- Job: closes the gearbox of a robot arm's joint, and holds the outer bearing and seal of its axle.
- Datum: the gearbox face, z outwards, on the axle's line; mm.
- Gearbox: 47 bore; face 60 across round it, on which the cap is bedded in sealant; M2.5 threads on a 53.5 circle at 120, 210 and 300 degrees.
- Bearing: 20 x 32 x 7, from z -7 to 0.
- Axle: 23.5 in diameter from z 0 to 2.4, where an O-ring of 23.5 x 2 lies; then a step of 26.4 up to a flat face at z 3.5, which turns with the axle.
- The cap is pushed over the O-ring when the joint is put together.
- About 640 N radial on the bearing: 505 from the gearing and 136 from a 133 N load in the hand. The gearing also pushes with 190 N along the axle, either way; the axle's other bearing takes the push into the gearbox.
- Slow swings, dust and water to IP67. Yearly need: 400.

Bearing seat, seal bore and locating plug all have to run true to each other, which makes this a turned part. I use 6061-T6, anodised.

A plug of 46.96 mm goes 7 mm into the gearbox bore and takes the bearing's 640 N there, so the three countersunk M2.5 screws only hold the cap on against the 190 N along the axle. The bearing sits inside the plug in a 31.99 mm seat, against a shoulder.

Beyond it the bore is 26.8 mm. Round the 23.5 mm axle that leaves 1.65 mm for the 2 mm O-ring, a squeeze of 17.5%. The axle's step turns further out, where the bore already widens, with at least 0.38 mm to spare radially.

The free O-ring is 27.5 mm across and would be cut by a sharp edge. The mouth therefore opens to 27.6 mm over 1.1 mm, a cone of 20 degrees with a rounded inner corner. The flange is 3 mm thick and stays 0.5 mm clear of the turning face.

The part in FreeCAD (millimetres):

```python
"""Elbow 2 cap. z = 0 lies on the gearbox face."""

from math import cos, radians, sin
import FreeCAD as App
import Part
from FreeCAD import Vector

WHEEL_ROOM = 47
HAND_DRUM = 30
ELBOW2_GLAND = 26.8
ELBOW2_LEAD = (0.4, 1.1)
CLEARANCE = {2: 2.4, 2.5: 2.9, 3: 3.4, 4: 4.5, 5: 5.5, 6: 6.6}


def polar(r, angle):
    return r * cos(radians(angle)), r * sin(radians(angle))


def ring_of(pcd, count, start=0):
    return [polar(pcd / 2, start + 360 * k / count) for k in range(count)]


ELBOW2_CAP_SCREWS = ring_of(53.5, 4, 30)[1:]


def turned(*points):
    """Revolves (diameter, z) points about Z."""
    corners = [Vector(d / 2, 0, z) for d, z in points]
    profile = Part.Face(Part.makePolygon(corners + corners[:1]))
    return profile.revolve(Vector(0, 0, 0), Vector(0, 0, 1), 360)


def drill(shape, where, top, d, depth, lead=0):
    tools = []
    for x, y in where:
        tools.append(Part.makeCylinder(d / 2, depth, Vector(x, y, top - depth)))
        if lead:
            tools.append(Part.makeCone(d / 2, d / 2 + lead, lead, Vector(x, y, top - lead)))
    for tool in tools:
        shape = shape.cut(tool)
    return shape


def countersink(shape, where, top, m, depth):
    return drill(shape, where, top, CLEARANCE[m], depth, (2.24 * m - CLEARANCE[m]) / 2)


cap = turned(
    (31.99, -6.6), (31.99 + 2 * 0.4, -7),
    (WHEEL_ROOM - 0.04 - 2 * 0.5, -7), (WHEEL_ROOM - 0.04, -6.5),
    (WHEEL_ROOM - 0.04, 0), (2 * HAND_DRUM, 0),
    (2 * HAND_DRUM, 2.7), (2 * HAND_DRUM - 2 * 0.3, 3),
    (ELBOW2_GLAND + 2 * ELBOW2_LEAD[0], 3), (ELBOW2_GLAND, 3 - ELBOW2_LEAD[1]),
    (ELBOW2_GLAND, 0), (31.99, 0),
)

# Round the foot of the gland's lead-in
lead_edges = [e for e in cap.Edges
              if isinstance(e.Curve, Part.Circle) and abs(e.Curve.Center.z - (3 - ELBOW2_LEAD[1])) < 1e-4]
cap = cap.makeFillet(1, lead_edges)

cap = countersink(cap, ELBOW2_CAP_SCREWS, 3, 2.5, 3)

result = cap
Part.show(result)
```
